Inner half of a walking toy's hollow left leg. x from the toy's mid-plane, y backward, z up from a level 1.1 mm above the floor; leg upright.
- It swings 9° each way about the hip (y 8, z 116), under a belt at z 103.5 and past a pelvis and crank that reach x 17.5.
- The seam with the outer half runs from x 33 at z 24 to x 30.6 at z 100.
- The outer half has two bosses with 3.8 mm spigots, 1.4 mm long: at (−1, 65), ending at x 22.4, and at (2, 78), ending at x 23.6.
- A drive plate fills x 20 to 22.6. It leaves upward through the roof between y −2.1 and 9.5, where its ribs reach out to x 25.8. Its hole at (2, 78) grips a 7.3 mm key. A 6 mm crank pin enters it, circling (3, 91) at 4 mm. A screw head, 4.4 mm across, stands on its inner face at (6.6, 100).
- A strip, 4.4 mm wide, comes down at y −6, x 23.4 to 24.9.
- The ankle pin, 3 × 30 mm, is centred at x 34, (8, 24); round it, the shoe reaches in to x 25.8.
- 70 N sideways at the sole.
- 200,000 a year.

Space decides this shell. It is moulded in white ABS with 1.3 mm walls, and forms a closed box with the outer half to carry the sideways load.

Above z 73 its inner side is a flat at x 18.4, which passes the crank with 0.9 mm to spare. That wall is 1.6 mm thick, so its back lies against the drive plate.

The roof peaks at z 102.8 under the hip and falls 9.4° to front and rear. At full swing one slope lies almost level, 13.0 mm below the hip, while the belt is 12.5 mm below it.

Two screws enter from the inner side, where they don't show. The wall round the upper screw's well is 7.3 mm across and is also the key for the plate. One slot, open at the roof, passes the crank pin and the screw head.

The ankle pin sits in a blind 3.02 mm seat, so the two halves trap it.

The part in CadQuery (millimetres):

```python
"""Left leg inner, drawn lying on its seam: X is forward (the brief's -y), Y is the brief's z, and Z is 32 - x, toward the toy's mid-plane.

Until the last line mirrors it, u is the brief's y, v its z, and w is 32 - x. The carrier is the drive plate, and the levelling link is the strip."""

import math
import cadquery as cq

WALL = 1.4
LEG_WALL = 1.3
DRAFT = 1.0  # degrees, on ribs, bosses and steps
LEAN = math.tan(math.radians(1.4))  # draft of the shells' skins
SHUT_OFF = 3.5  # degrees, on the edges of windows where the mould's halves shut on each other
LIMB_SCREW = (2.3, 6, 1.8, 4.8, 3.8, 4.9)
SPIGOT, SEAT = 1.4, 2.8  # a boss enters its well so far; the head bears so far behind the parting
LEAD_IN = 0.3  # on spigots, bores and pins
HIP = (8, 116)
CRANK = (3, 91)
THROW = 4
LEG_LENGTH = 92
ANKLE = (HIP[0], HIP[1] - LEG_LENGTH)
LEVEL_OFFSET = -14  # the levelling link hangs so far in front of the hip
LEVEL_PIVOT = (HIP[0] + LEVEL_OFFSET, HIP[1])
FOOT_X = 34
CRANK_REACH, SLOT_LEAN = math.dist(HIP, CRANK), math.degrees(math.atan2(HIP[0] - CRANK[0], HIP[1] - CRANK[1]))  # the carrier's slot points at the hip
STRIDE = math.degrees(math.atan2(THROW, CRANK_REACH))
LEG_X, SEAM_SLOPE = 32, 0.032
seam_x = lambda v: 33 - (v - ANKLE[1]) * SEAM_SLOPE
THIGH = ((63.6, -20, 12, 17, 45, 0.72), (68, -20, 12.5, 16.5, 44.6, 0.72), (75, -18.8, 13.5, 16.2, 43.3, 0.74), (86, -16, 14.5, 16.2, 41.2, 0.78), (96, -13.4, 14.8, 16.4, 39.6, 0.8),
         (100.4, -12, 14.4, 16.6, 38.8, 0.8), (103.2, -10.4, 13.2, 16.8, 38, 0.8))
KNEE = ((55, -15.6, 9, 20.2, 41.8, 0.78), (62, -15.6, 9, 20.2, 41.8, 0.78), (69, -15.6, 9, 20.2, 41.8, 0.78))
KNEE_BAND = ((57, -19.7, 12.4, 16.6, 45.2, 0.72), (59.2, -18.8, 11.9, 17.1, 44.8, 0.72), (61.4, -17.7, 11.2, 17.7, 44.2, 0.72))
SHIN = ((14, -12.5, 20.5, 18.2, 50.2, 0.74), (30, -12.5, 20.3, 18.2, 50, 0.74), (39, -12.7, 19.3, 17.8, 49.3, 0.69), (46, -14.8, 16.5, 17.5, 47, 0.68), (52, -16.7, 13.3, 17.6, 44.3, 0.7),
        (58.6, -18.4, 11.2, 17.8, 44, 0.72))
GREAVES = [(0.7, [(-27, 46.6), [(-17.5, 47.4), (-10, 49), (2, 52), (16, 53)], (29, 53), (29, 15), (-27, 15)]), (1.4, [(-26, 37), [(-15, 37.8), (-8, 39.6), (3, 43.4), (20, 44.6)], (28, 44.6), (28, 16), (-26, 16)])]
ANKLE_ARCH = [(-14.6, 5), (-14.6, 29.8), (-12.2, 29.5), (-9.6, 26.8), (-6.6, 21.6), (-2.4, 19), (10, 19), (14, 22), (17, 27.6), (20.5, 29.6), (30, 29.8), (30, 5)]
ANKLE_BOSS = (4.5, 25.2, 10, 13.6, 54.4)  # y, z, radius, inner x, outer x
GUARD_DEEP, GUARD_NOTCH = 7.4, ((-6.5, 27.2), 4.6)  # the notch in its front: (y, z), and across
KNEE_BOSS = (-1, 65, 6.5, 14.9, 46.2)
SHIN_TAB = (29, 36.6, 16.2, 27, 40.4)  # bottom, top, reach forward, inner x, outer x
THIGH_FLAT, THIGH_FLAT_FROM, THIGH_TOP = 18.4, 73, 102.8
KNEE_HOLLOW = ((56.4, -16.1, 10.2, 19.3, 42.4, 0.72), (58.2, -16.4, 10.1, 19.2, 42.6, 0.72), (60, -16.6, 10, 19.1, 42.8, 0.72))
CARRIER_X = (20, 22.6)
CARRIER_SCREW = (6.6, 100)
CARRIER_KEY = (2, 78)
LEG_SCREWS = [(KNEE_BOSS[:2], 22.4), (CARRIER_KEY, 23.6)]  # place, and the x at which boss and well meet
ANKLE_PIN, ANKLE_SEAT = (3, 30), 3.02  # it is shut in between two blind seats
HUMP_HALF = 8.2
CRANK_PIN = 6


def turned(point, angle, about=(0, 0)):
    c, s, u, v = math.cos(math.radians(angle)), math.sin(math.radians(angle)), point[0] - about[0], point[1] - about[1]
    return (about[0] + u * c - v * s, about[1] + u * s + v * c)


def between(a, b, t):
    return tuple(p + (q - p) * t for p, q in zip(a, b))


def eased(rows, grow=0.0):
    """Rows at even steps on curves that never overshoot the given ones, moved out by grow (in, if it is negative)."""
    steps = [math.hypot(b[0] - a[0], max(abs(q - p) for p, q in zip(a[1:4], b[1:4]))) for a, b in zip(rows, rows[1:])]
    rates = [[(q - p) / h for p, q in zip(a, b)] for a, b, h in zip(rows, rows[1:], steps)]
    slopes = [rates[0], *([2 * p * q / (p + q) if p * q > 0 else 0 for p, q in zip(a, b)] for a, b in zip(rates, rates[1:])), rates[-1]]
    starts = [sum(steps[:k]) for k in range(len(steps) + 1)]
    count, out = 2 * len(rows) - 1 if len(rows) > 3 else 3, []

    def at(s):
        k = min(sum(s >= x for x in starts[1:]), len(steps) - 1)
        t, h = (s - starts[k]) / steps[k], steps[k]
        return [(1 + 2 * t) * (1 - t) ** 2 * a + t * (1 - t) ** 2 * h * p + t * t * (3 - 2 * t) * b + t * t * (t - 1) * h * q for a, b, p, q in zip(rows[k], rows[k + 1], slopes[k], slopes[k + 1])]

    for i in range(count):
        s = starts[-1] * i / (count - 1)
        row, before, after = at(s), at(max(s - 2, 0)), at(min(s + 2, starts[-1]))
        tilts = [math.atan2(way * (after[j] - before[j]), after[0] - before[0]) for j, way in ((1, -1), (2, 1), (3, 1))]
        rise = -sum(math.sin(t) ** 3 for t in tilts) / (sum(math.sin(t) ** 2 for t in tilts) + 0.05)
        end = (2 * i / (count - 1) - 1) ** (5 if count > 3 else 1)
        rise += abs(end) * (math.copysign(1, end) - rise)
        wider = [grow * (1 + rise * math.sin(t)) / math.cos(t) for t in tilts]
        out.append((row[0] + grow * rise, row[1] - wider[0], row[2] + wider[1], row[3] + wider[2], row[4]))
    return out


def arch(u0, u1, depth, full, foot=0.0, lean=LEAN):
    """Poles of the curve over a row, from u1 to u0."""
    mid, half, knee = (u0 + u1) / 2, (u1 - u0) / 2, foot + full * (depth - foot)
    side = [(half, foot), (half - lean * (knee - foot), knee), (full * (half - lean * (knee - foot)), depth)]
    return [(mid + u, w) for u, w in side] + [(mid - u, w) for u, w in side[::-1]]


def bulge(rows, grow=0.0, past=1.0):
    """Half a sculpted body, lofted through its rows. It starts a little past the parting and leans in everywhere, its ends too."""
    rows, wires = eased(rows, grow), []
    for i, (v, u0, u1, depth, full) in enumerate(rows):
        tip = LEAN * (1 - 2 * i / (len(rows) - 1))
        a, b, c, d, e, f = [cq.Vector(u, v + tip * w, w) for u, w in arch(u0, u1, depth, full, leg_seam(v) - past)]
        # two cubic spans that meet at the crown
        over = cq.Edge.makeSpline([a, (c + d) * 0.5, f], tangents=[(b - a) * 3, (d - c) * 1.5, (f - e) * 3], parameters=[0, 1, 2], scale=False)
        wires.append(cq.Wire.assembleEdges([over, cq.Edge.makeLine(f, a)]))
    return cq.Solid.makeLoft(wires)


def height(rows, u, v, grow=0.0):
    """How high the skin stands over the point (u, v); 0 outside it."""
    rows = eased(rows, grow)
    for a, b in zip(rows, rows[1:]):
        if a[0] <= v <= b[0]:
            _, u0, u1, depth, full = between(a, b, (v - a[0]) / (b[0] - a[0]))
            poles = arch(u0, u1, depth, full)[:3] + [((u0 + u1) / 2, depth)]
            for t in (k / 100 for k in range(101)):
                x, w = (sum(math.comb(3, j) * t**j * (1 - t) ** (3 - j) * p[n] for j, p in enumerate(poles)) for n in (0, 1))
                if x - poles[3][0] <= abs(u - poles[3][0]) + 1e-9:
                    return w
    return 0


def points_of(outline):
    return [p for stroke in outline for p in (stroke if isinstance(stroke, list) else [stroke])]


def inset(points, by):
    """The corners of an outline, moved inward; by is one size, or one for each corner."""
    ring = [cq.Vector(*p) for p in points]
    way = math.copysign(1, sum(a.cross(b).z for a, b in zip(ring, ring[1:] + ring[:1])))
    inward = [cq.Vector(0, 0, way).cross(b - a).normalized() for a, b in zip(ring, ring[1:] + ring[:1])]
    moved = [p + (m + n) * (d / (1 + m.dot(n))) for p, m, n, d in zip(ring, inward[-1:] + inward, inward, by if isinstance(by, list) else [by] * len(ring))]
    return [(p.x, p.y) for p in moved]


def wire(outline, points):
    """The outline's lines and curves, drawn through these points."""
    points = [cq.Vector(*p) for p in points]
    edges, k = [], 0
    for stroke in outline:
        n = len(stroke) if isinstance(stroke, list) else 1
        if n > 1:
            edges.append(cq.Edge.makeSpline(points[k : k + n], parameters=list(range(n))))
        k += n
        edges.append(cq.Edge.makeLine(points[k - 1], points[k % len(points)]))
    return cq.Wire.assembleEdges(edges)


def stack(outline, *levels):
    """An outline drawn at several levels (w, inset), joined by straight faces."""
    return cq.Solid.makeLoft([wire(outline, [(*p, w) for p in inset(points_of(outline), by)]) for w, by in levels], True)


def prism(outline, w0, w1, draft=DRAFT):
    """The outline at w0, drawn out to w1. It narrows on the way, or widens if the draft is negative."""
    return stack(outline, (w0, 0), (w1, (w1 - w0) * math.tan(math.radians(draft))))


def box(u0, u1, v0, v1):
    return [(u0, v0), (u1, v0), (u1, v1), (u0, v1)]


def post(at, w0, w1, d, draft=0.0):
    """A round of diameter d at w0, drawn out to w1. It narrows on the way, or widens if the draft is negative."""
    place, length = cq.Location(cq.Plane((*at, w0), (0.6, 0.8, 0), (0, 0, 1))), w1 - w0
    if draft:
        return cq.Solid.makeCone(d / 2, d / 2 - length * math.tan(math.radians(draft)), length).moved(place)
    return cq.Solid.makeCylinder(d / 2, length).moved(place)


def half_space(origin, normal):
    """All that lies beyond a plane, on the side its normal points to."""
    return cq.Workplane(cq.Plane(origin, (0, 1, 0) if normal[0] else (1, 0, 0), normal)).rect(400, 400).extrude(200).val()


def plate(rows, outline, rise, bevel):
    """A raised plate with a bevelled edge that follows the skin. Its face stands rise above the skin."""
    base = points_of(outline)
    low = [max(height(rows, *p) - 0.7, leg_seam(p[1]) - 2.5) if height(rows, *p) else leg_seam(p[1]) - 2.5 for p in base]
    high = [max(height(rows, *p, rise), w + 0.7) + 0.7 for p, w in zip(inset(base, bevel), low)]
    taper, roof = math.tan(math.radians(DRAFT)), max(r[3] for r in rows) + rise + 3
    rings = [([-(w + 5) * taper for w in low], [-5] * len(base)), (0, low), ([bevel + (b - a) * taper for a, b in zip(low, high)], high), ([bevel + (roof - a) * taper for a in low], [roof] * len(base))]
    cutter = cq.Solid.makeLoft([wire(outline, [(*p, w) for p, w in zip(inset(base, by), ws)]) for by, ws in rings], True)
    return bulge(rows, rise, 0.9 - 0.2 * rise).intersect(cutter)


def lathe(outline, at):
    """An outline of (along, radius), turned about an upright axis. Its ends are closed to the axis."""
    outline = [(outline[0][0], 0)] * bool(outline[0][1]) + outline + [(outline[-1][0], 0)] * bool(outline[-1][1])
    plane = cq.Plane((*at, 0), (0.6, 0.8, 0), (0.8, -0.6, 0))
    return cq.Workplane(plane).polyline([(r, s) for s, r in outline]).close().revolve(360, (0, 0, 0), (0, 1, 0)).val()


def leg_w(x):
    return LEG_X - x


def leg_rows(rows):
    return tuple((v, front, back, leg_w(x), full) for v, front, back, x, _, full in rows)


def leg_seam(v):
    return leg_w(seam_x(v))


def leg_disc(boss, deep):
    y, z, r, x, _ = boss
    w = leg_w(x)
    return lathe([(w - deep, r + 0.2), (w - 1.5, r), (w, r - 1.3), (w, 0.62 * r), (w - 0.8, 0.54 * r), (w - 0.8, 0)], (y, z))


def ankle_opening():
    """It ends just outside the skin, in a face that leans."""
    return prism(ANKLE_ARCH, -6, 26, 0.6).intersect(half_space((ANKLE_ARCH[0][0] + 0.4, 0, 0), (1, 0, -math.tan(math.radians(SHUT_OFF)))))


def beyond_flat(wall=0.0):
    """What the inner shell gives up to pass the pelvis."""
    return prism(box(-25, 20, THIGH_FLAT_FROM - wall, 115), leg_w(THIGH_FLAT + wall), 20, -8)


def leg_skin():
    shin = leg_rows(SHIN)
    bottom, top, reach, side, _ = SHIN_TAB
    skin = cq.Workplane(obj=bulge(shin))
    for rise, outline in GREAVES:
        skin = skin.union(plate(shin, outline, rise, 0.6))
    tab = [(-11, bottom + 0.9), (-reach, bottom), (-reach, top - 2.6), (-13.4, top), (-11, top)]
    return (
        skin.union(stack(tab, (-3, 0), (leg_w(side) - 0.8, 0.15), (leg_w(side), 0.7)))
        .cut(ankle_opening())
        .union(bulge(leg_rows(KNEE_BAND), past=1.15))
        .union(bulge(leg_rows(KNEE), past=1.3))
        .union(bulge(leg_rows(THIGH), past=1.6))
        .cut(beyond_flat())
        .union(leg_disc(ANKLE_BOSS, GUARD_DEEP).cut(post(GUARD_NOTCH[0], 8, 26, GUARD_NOTCH[1], -DRAFT)))
        .union(leg_disc(KNEE_BOSS, 10))
    )


def well_wall(at, screw, joint=0.0, reach=45):
    return post(at, joint, reach, screw[5] + 2.4, -0.6)


def well(at, screw, joint=0.0):
    """The hole that sinks a screw's head, from the outside."""
    return post(at, joint + SEAT, 50, screw[5], -0.6)


def well_floor(at, screw, joint=0.0):
    """The socket for the other shell's spigot, and the screw's way through."""
    return post(at, joint - 1, joint + SPIGOT + 0.1, screw[4] + 0.25, DRAFT).fuse(post(at, joint, joint + SEAT + 1, screw[0] + 0.25))


def leg_room(wall=LEG_WALL):
    shin = leg_rows(SHIN)
    y, z, r, x, _ = ANKLE_BOSS
    room = (
        cq.Workplane(obj=bulge(leg_rows(THIGH), -wall, 2))
        .cut(beyond_flat(CARRIER_X[0] - THIGH_FLAT))
        .cut(above_roof(WALL + 0.1))
        .union(bulge(leg_rows(KNEE), -wall, 2.6))
        .union(bulge(leg_rows(KNEE_HOLLOW), 0, 2.5))
        .union(bulge(shin, -wall, 2.8).intersect(half_space((0, 17, 0), (0, 1, -LEAN))))
    )
    for rise, outline in GREAVES:
        room = room.union(bulge(shin, rise - wall, 3 + rise).intersect(prism(inset(points_of(outline), wall + 0.6), -2.4 - rise, 25)))
    guard = post((y, z), 5, leg_w(x) - 0.8 - WALL, 2 * (r - WALL) + 0.2, DRAFT)
    return room.union(guard.cut(post(GUARD_NOTCH[0], 4, 26, GUARD_NOTCH[1] + 2 * WALL, -DRAFT)))


def above_roof(wall=0.0):
    """The inner shell ends in a roof that swings clear of the belt."""
    y, top, fall = HIP[0], THIGH_TOP - wall, 25 * math.tan(math.radians(STRIDE + 0.5))
    return prism([(y - 25, top - fall), (y, top), (y + 25, top - fall), (y + 25, 115), (y - 25, 115)], -4, 18, -0.6 if wall else 0.6)


def in_slot(along, across=0.0):
    """A place (y, z) by the slot that the crank pin runs in; along is up from the crank's axis."""
    return turned((CRANK[0] + across, CRANK[1] + along), -SLOT_LEAN, CRANK)


def leg_top():
    """The roof, its opening for the carrier and the link, and the slot for the crank pin and the head of the carrier's screw."""
    r, end, (y, z) = CRANK_PIN / 2 + 0.65, -THROW - 0.2, CARRIER_SCREW
    slot = [(y - 2.7, 106.5), (y - 2.7, z - 1), in_slot(THROW + 2, -r), [turned(in_slot(end, r), a, in_slot(end)) for a in range(180, 361, 45)], in_slot(THROW, r), (y + 2.7, z - 1), (y + 2.7, 106.5)]
    return [above_roof(), prism(box(LEVEL_PIVOT[0] - 2.1, y + 3.4, 97.6, 106), -4, leg_w(CARRIER_X[0]) + 0.03, 0.6), prism(slot, 8, 18, 1)]


def leg_half():
    pin_end, hump_side = leg_w(FOOT_X - (ANKLE_PIN[1] / 2 + 0.3)), leg_w(FOOT_X - (HUMP_HALF + 0.25))
    screws = [(at, leg_w(x)) for at, x in LEG_SCREWS]
    room = leg_room().cut(post(ANKLE, hump_side, 30, 6, -0.6))
    for at, joint in screws:
        room = room.cut(well_wall(at, LIMB_SCREW, joint))
    half = (
        leg_skin()
        .cut(room)
        .intersect(half_space((0, 0, leg_seam(0)), (0, -SEAM_SLOPE, 1)))
        .cut(lathe([(hump_side - 0.5, ANKLE_SEAT / 2 + 0.85), (hump_side + LEAD_IN, ANKLE_SEAT / 2 + 0.05), (pin_end - 3.8, ANKLE_SEAT / 2), (pin_end, ANKLE_SEAT / 2)], ANKLE))
    )
    for opening in leg_top():
        half = half.cut(opening)
    for at, joint in screws:
        half = half.cut(well(at, LIMB_SCREW, joint)).cut(well_floor(at, LIMB_SCREW, joint))
    return half


result = leg_half().mirror("YZ")
```
